This part holds two lenses before the eyes, rests on the nose and carries two folding temples. Datum: the midpoint between the lens centres; X outward, Y up.

- Lenses: 51 × 41 mm, softly squared, centres at X ±34.5. Base 4, mid-surface radius 131 mm, turned back 3 degrees. The edge is a 120 degree V that must enter by 0.6 mm. Opticians change them warm.
- Hinges: bought; anchors 3.4 × 6 mm, sunk hot 2.9 mm deep, with 13.2 mm² of ledge, middles at Y 16.6. Screw axes at X ±62.9, 12.7 mm behind the lens middles.
- Temple heels: 10.6 mm high, middles at Y 16.4, outer sides at X ±68.3. They butt 2.2 mm from the screw axis on faces mitred 10 degrees, outer edge rearmost.
- Gold accents: at X ±62.2, Y 16.4, each on two 0.95 mm pins, 1.6 mm long and 2.2 mm apart, outer end drooping 4 degrees.
- Load: 2 N outward at each ear, 90 mm behind the screws.
- Tortoiseshell pattern right through; worn on skin.
- 20,000 a year; stock cutters only.

A pattern that runs right through rules out moulding, so the front is milled from acetate sheet, which also softens for the optician. It is cut flat from 8 mm sheet and pressed warm to the lens curve; carved curved, it would need about 14 mm.

The rims are 4.5 mm thick. Their V groove is 0.7 mm deep, so the lens bears on its flanks and not on its tip. It is level in the flat blank, which lets stock cutters make it. The eyes are cut 0.6% small, to close tightly on the lenses.

At each hinge the endpiece thickens to 6.8 mm, which leaves more than 1.5 mm between the anchor and the accent's 2 mm deep holes. The butt faces keep 0.3 mm of stock and are mitred after the hinges are in. At 4.6 mm from the screw they turn 2 N × 90 mm into a 39 N pull, or 3 MPa on the anchor's 13.2 mm² of ledge.

The nose pads are part of the front, 3.5 mm high and about 17 mm long.

The part in CadQuery (millimetres):

```python
"""Front. X points to the wearer's left, Y up and Z forward; the origin lies 0.8 mm behind the midpoint between the lens centres."""

import cadquery as cq
from math import cos, radians, sin, sqrt, tan

HALF_W, END_TOP, END_LOW = 68.3, 21.6, 11
BROW = [(0, 19.8), (6, 20.1), (12, 21), (20, 22.5), (28, 23.6), (40, 24.3), (55, 23.7)]
RIM = [(66, 10.5), (64.4, 8.5), (63.3, 4), (62, -3.5), (60.5, -9.1), (57.6, -15.4), (53.2, -19.7), (47, -21.8),
       (38, -22.4), (27, -21.2), (19.9, -18.3), (14, -12.9), (9.9, -5.6), (7.3, 0.8), (5.5, 6.2), (3.4, 9.2), (0, 10.2)]
EYE = [(9.6, 7.5), (10.7, 12.7), (14.4, 16.5), (20, 18.4), (27, 19.5), (36, 19.9), (46, 19.2), (53, 17.5), (57.5, 14.5), (59.1, 10),
       (59.4, 3.5), (58.3, -6), (55.5, -13.8), (52, -17.4), (46, -19.4), (38.5, -19.9), (30, -19.2), (22, -16.8), (16, -11.8), (12, -4), (10.2, 2)]
EDGE_R, CORNER_R = 0.5, 0.8
BUMP_X, BLEND_R = 6, 5  # raised bridge
RIM_T, END_T, BUMP_H = 4.5, 6.8, 1.2  # thickness of rims and endpieces, rise of the bridge
WRAP, CROWN = 3, 2.8  # each rim is pressed to its lens's curve: turned back by this angle, its middle so far out of the flat
LUG_X, LUG_R, LUG_RAMP, LUG_BLEND = 66.5, 6.5, 55, 3  # conical lug behind the endpiece
MITRE = 10
PAD_X, PAD_Y, PAD_LEAN, PAD_H = 10.5, -2, 21, 3.5  # nose pads
PAD_R, PAD_CREST, PAD_ROUND = 12, 1.2, 0.55  # each is a segment of a disc with two conical flanks
PAD_SPLAY, PAD_DRAFT = 18, 2  # toward nose and lens, as milled; the rim's curve brings the splay to 26 degrees
LENS_W, LENS_GAP = 51, 18
LENS_R = 131
LENS_SINK = 2
GROOVE = 0.7
FLANK = 30
STUD_X = 62.2
STUD_Y = 16.4
STUD_DROOP = 4
PIN_X = 1.1
PIN_HOLE = 1
PIN_DEPTH = 2
TEMPLE_T = 3.4
HINGE_Y = 16.2
HEEL, CORE_Z = 2.2, -3.7  # from the screw to the butt faces and to the middle of the temple's thickness
LEAF = 0.7
TAPPED = 1.5
ANCHOR_W, ANCHOR_L, FLANGE_T, WAIST, WAIST_H, ANVIL_H, ANVIL_LEAD = 3.4, 6, 0.6, 1.2, 1.2, 0.9, 0.5
FLANGE_SINK = 0.2  # below the butt face, clear of the mitre cutter
LENS_X, FACE_R = (LENS_W + LENS_GAP) / 2, LENS_R + LENS_SINK
CENTRE = cq.Vector(LENS_X - FACE_R * sin(radians(WRAP)), 0, CROWN - FACE_R * cos(radians(WRAP)))  # of the left lens's curve, and of its rim's
OUTER_Z = CORE_Z - TEMPLE_T / 2
STACK = 4 * LEAF + TAPPED
MESH_Y = STACK / 2 - 2.5 * LEAF  # middle of the middle knuckle
HINGE_X = HALF_W + OUTER_Z


def handed(shape, side):
    """The shape as drawn for side 1, its mirror image for -1."""
    return shape if side > 0 else shape.mirror("YZ")


def rim_edges(part):
    """The edges where the walls of an outline meet the two faces."""
    walls, on_faces = [], []
    for f in part.faces().vals():
        if abs(f.normalAt().z) < 0.01:
            walls.append(f)
        else:
            on_faces.extend(f.Edges())
    return [e for f in walls for e in f.Edges() if any(e.isSame(other) for other in on_faces)]


def face_z(x, y=0, below=0):
    return CENTRE.z + sqrt((FACE_R - below) ** 2 - (abs(x) - CENTRE.x) ** 2 - y * y)


def on_face(x, y, below=0):
    """A place in the left half of the front, so far below its face, with Z pointing out of the face."""
    at = cq.Vector(x, y, face_z(x, y, below))
    out = at - CENTRE
    return cq.Location(cq.Plane(at, cq.Vector(0, 1, 0).cross(out), out))


def hinge_place():
    pivot_z = face_z(HINGE_X, HINGE_Y) - END_T - HEEL / cos(radians(MITRE))
    return cq.Location((HINGE_X, HINGE_Y + MESH_Y, pivot_z)) * cq.Location((0, 0, 0), (0, 1, 0), MITRE)


def seat_place():
    """The left butt face, over the middle of the hinge's flange."""
    return hinge_place() * cq.Location((0, 0, HEEL))


def pad_place():
    return on_face(PAD_X, PAD_Y, RIM_T) * cq.Location((0, 0, PAD_R - PAD_H)) * cq.Location((0, 0, 0), (0, 0, 1), PAD_LEAN)


def stud_place():
    """X points to the stud's outer tip."""
    return on_face(STUD_X, STUD_Y) * cq.Location((0, 0, 0), (0, 0, 1), -STUD_DROOP)


def eye_curve():
    return cq.Edge.makeSpline([cq.Vector(x, y, 0) for x, y in EYE], periodic=True)


def trimmed_curve(points):
    """A symmetric spline, clockwise along the outline and cut back to its round corners, and the height of their centres."""
    curve = cq.Edge.makeSpline([cq.Vector(x, y, 0) for x, y in points])
    first, last = curve.paramAt(0.0), curve.paramAt(1.0)
    low, high = (first + last) / 2, last
    for _ in range(50):
        u = (low + high) / 2
        inward = curve.tangentAt(u, mode="parameter").cross(cq.Vector(0, 0, 1))
        centre = curve.positionAt(u, mode="parameter") + inward * CORNER_R
        if abs(centre.x) < HALF_W - CORNER_R:
            low = u
        else:
            high = u
    return curve.trim(first + last - u, u), centre.y


def corner_arc(start, height):
    """The round corner from the end of a curve to the straight end of the outline."""
    side = 1 if start.x > 0 else -1
    centre = cq.Vector(side * (HALF_W - CORNER_R), height, 0)
    end = cq.Vector(side * HALF_W, height, 0)
    middle = centre + ((start - centre) + (end - centre)).normalized() * CORNER_R
    return cq.Edge.makeThreePointArc(start, middle, end)


def front_outline():
    brow, rim = BROW + [(HALF_W, END_TOP)], [(HALF_W, END_LOW)] + RIM
    top, top_y = trimmed_curve([(-x, y) for x, y in brow[:0:-1]] + brow)
    low, low_y = trimmed_curve(rim + [(-x, y) for x, y in rim[-2::-1]])
    outline = cq.Wire.assembleEdges([
        top,
        corner_arc(top.endPoint(), top_y),
        cq.Edge.makeLine(cq.Vector(HALF_W, top_y, 0), cq.Vector(HALF_W, low_y, 0)),
        corner_arc(low.startPoint(), low_y),
        low,
        corner_arc(low.endPoint(), low_y),
        cq.Edge.makeLine(cq.Vector(-HALF_W, low_y, 0), cq.Vector(-HALF_W, top_y, 0)),
        corner_arc(top.startPoint(), top_y),
    ])
    eye = cq.Wire.assembleEdges([eye_curve()])
    return cq.Sketch().face(outline).face(handed(eye, 1), mode="s").face(handed(eye, -1), mode="s")


def front_plan():
    """The formed front from above, in X and Z."""
    end = HALF_W + LENS_GAP
    plan = cq.Sketch()
    for below in (0, RIM_T):
        root = face_z(BUMP_X, 0, below)
        plan = plan.arc((-BUMP_X, root), (0, root + BUMP_H), (BUMP_X, root))
        for s in (-1, 1):
            plan = plan.arc(*[(s * x, face_z(x, 0, below)) for x in (BUMP_X, LENS_X, end)])
    for x in (-end, end):
        plan = plan.segment((x, face_z(x)), (x, face_z(x, 0, RIM_T)))
    return plan.assemble().vertices("not(<X or >X)").fillet(BLEND_R)


def pad_section():
    nose, lens = (PAD_CREST / 2 + PAD_R * tan(radians(angle)) for angle in (PAD_SPLAY, PAD_DRAFT))
    return (
        cq.Sketch()
        .polygon([(-nose, 0), (lens, 0), (PAD_CREST / 2, PAD_R), (-PAD_CREST / 2, PAD_R), (-nose, 0)])
        .vertices(">Y")
        .fillet(PAD_ROUND)
    )


def eye_ring(out, lift=0, count=72):
    """Points round the left eye, so far out from its opening and so far before the root of its groove."""
    eye, points = eye_curve(), []
    for k in range(count):
        at, outward = eye.positionAt(k / count), eye.tangentAt(k / count).cross(cq.Vector(0, 0, -1))
        root = at + outward * GROOVE
        points.append(at + outward * out + cq.Vector(0, 0, face_z(root.x, root.y, LENS_SINK) + lift))
    return points


def bevel_body(depth):
    """All that lies inside a V of this depth round the left eye."""
    rings = [eye_ring(out, way * (depth - out) / tan(radians(FLANK))) for out, way in [(-1, 1), (depth, 0), (-1, -1)]]
    rings = [[cq.Vector(p.x, p.y, RIM_T) for p in rings[0]], *rings, [cq.Vector(p.x, p.y, -2 * END_T) for p in rings[0]]]
    wires = [
        cq.Wire.assembleEdges([cq.Edge.makeSpline(r, periodic=True, parameters=list(range(len(r) + 1)))])
        for r in rings
    ]
    return cq.Solid.makeLoft(wires, True)


def make_sheet():
    """The pressed sheet, with the lugs behind its endpieces."""
    lug = (
        cq.Workplane(obj=cq.Solid.makeCone(LUG_R, LUG_R + RIM_T * tan(radians(LUG_RAMP)), RIM_T))
        .edges("<Z")
        .fillet(LUG_BLEND / 2)
        .val()
        .moved(on_face(LUG_X, HINGE_Y, RIM_T) * cq.Location((0, 0, -PAD_H)))
    )
    # the plan is laid down level with the axis of the curves, and swung up over it
    sheet = (
        cq.Workplane("XY", origin=(0, -CENTRE.z, CENTRE.z))
        .placeSketch(front_plan())
        .revolve(180, (0, CENTRE.z, 0), (1, CENTRE.z, 0))
        .union(handed(lug, 1))
        .union(handed(lug, -1))
    )

    def at_foot(edge):
        p = edge.positionAt(0.5)
        return abs(p.z - face_z(p.x, p.y, RIM_T)) < 0.01

    return sheet.faces("%CONE").edges().filter(at_foot).fillet(LUG_BLEND)


def make_front():
    """Pressed to its curves, closed round hinges and lenses, and mitred."""
    pad = (
        cq.Workplane()
        .placeSketch(pad_section())
        .revolve(360, (0, 0, 0), (1, 0, 0))
        .cut(
            cq.Workplane("XY", origin=(0, 0, PAD_H - PAD_R + EDGE_R))
            .box(3 * PAD_R, 3 * PAD_R, 3 * PAD_R, centered=(True, True, False))
        )
        .val()
        .moved(pad_place())
    )
    bevel = bevel_body(GROOVE)
    mitre = (
        cq.Workplane("XY", origin=(0, 0, -RIM_T))
        .box(3 * LUG_R, 3 * LUG_R, RIM_T, centered=(True, True, False))
        .val()
        .moved(seat_place())
    )
    anchor = make_anchor().val().moved(hinge_place())
    pins = (
        cq.Workplane()
        .pushPoints([(-PIN_X, 0), (PIN_X, 0)])
        .circle(PIN_HOLE / 2)
        .extrude(-PIN_DEPTH)
        .val()
        .moved(stud_place())
    )

    # forming leans the walls with the face; they are drawn parallel
    front = (
        cq.Workplane("XY", origin=(0, 0, -HALF_W))
        .placeSketch(front_outline())
        .extrude(2 * HALF_W)
        .intersect(make_sheet())
    )
    front = front.newObject(rim_edges(front)).fillet(EDGE_R)
    for side in (1, -1):
        front = front.union(handed(pad, side))
        for tool in (bevel, mitre, anchor, pins):
            front = front.cut(handed(tool, side))
    return front


def make_anchor():
    """The hinge's flange, and under it the anvil that lies buried in the endpiece."""
    flange = HEEL + FLANGE_SINK + FLANGE_T
    anvil = flange + WAIST_H
    end = anvil + ANVIL_H
    half = [
        (ANCHOR_W / 2, 0),
        (ANCHOR_W / 2, flange),
        (WAIST / 2, flange),
        (WAIST / 2, anvil),
        (ANCHOR_W / 2, anvil),
        (ANCHOR_W / 2, end - ANVIL_LEAD),
        (ANCHOR_W / 2 - ANVIL_LEAD, end),
    ]
    return (
        cq.Workplane("XZ", origin=(0, ANCHOR_L / 2, 0))
        .polyline(half + [(-x, z) for x, z in reversed(half)])
        .close()
        .extrude(ANCHOR_L)
    )


result = make_front()
```
